In a clean bench, a perforated sheet stands upright in front of the filter, between two side walls of mild steel. Four small supports hold it, two on each wall, and all four are to be the same part.

Datum: the wall's face and the rear face of the perforated sheet. The sheet is held by M4 screws, one to a support, 15 mm from the wall. Its air holes begin 26 mm from the wall and must stay open. The filter's seat is 19 mm behind the sheet, so there is no access from the rear; the screws are driven from the front, and come out when the sheet is removed for service.

The sheet weighs 4.8 kg with its stiffeners, which makes 12 N for each support. The air is clean and dry, with ultraviolet light and 70% ethanol between jobs. We need 2,400 supports a year.

Each support has a face for the wall and a face for the sheet, at right angles, so a small angle does the job: 1.2 mm DC01, laser-cut with one bend.

The leg behind the sheet reaches 25 mm from the wall. That leaves 10 mm of metal beyond the screw's centre, and stops 1 mm short of the first air holes. The leg on the wall is 16 mm deep, and so ends 3 mm before the filter's seat.

No one can hold a nut behind the sheet, and 1.2 mm is too thin for a lasting M4 thread. A 5.4 mm hole therefore takes a self-clinching nut, pressed in beforehand.

The tab is 24 mm high with the hole at half height, so the same piece, turned round, fits either wall. The 12 N load acts in the plane of the front leg. The tab is welded to the wall and powder coated with it, the nut's thread plugged to keep the powder out.

The model, in build123d:

```python
"""Diffuser tab, drawn lying down: x = 0 is the wall's face, z = 0 the rear face of the diffuser (the perforated sheet), z points to the front, and the tab's height runs along y."""

from itertools import pairwise
from build123d import *

T = 1.2
TAB_HOLE = 15  # from the wall to the diffuser's screws
CLINCH = {3: 4.2, 4: 5.4, 5: 6.4, 6: 8.7}  # for self-clinching nuts


def holes(places, d, depth=4):
    with Locations(*places):
        Hole(d / 2, depth)


def beside(points, d):
    """The line through the points, moved d to its left."""
    p = [Vector(q) for q in points]
    left = [(b - a).normalized().rotate(Axis.Z, 90) for a, b in pairwise(p)]
    return [q + (u + v) * d / (1 + u.dot(v)) for q, u, v in zip(p, left[:1] + left, left + left[-1:])]


def folded(points, length, plane=Plane.YZ, t=T, radii=None):
    """A sheet bent along the points, with the metal on their left."""
    with BuildPart() as sheet:
        with BuildSketch(plane):
            with BuildLine():
                FilletPolyline(beside(points, t / 2), radius=[r + t / 2 for r in radii or [t] * (len(points) - 2)])
            trace(line_width=t)
        extrude(amount=length / 2, both=True)
    return sheet.part


with BuildPart() as tab:
    add(folded([(TAB_HOLE + 10, 0), (0, 0), (0, -16)], 24, Plane.XZ))
    holes([Pos(TAB_HOLE, 0)], CLINCH[4])

result = tab.part
```
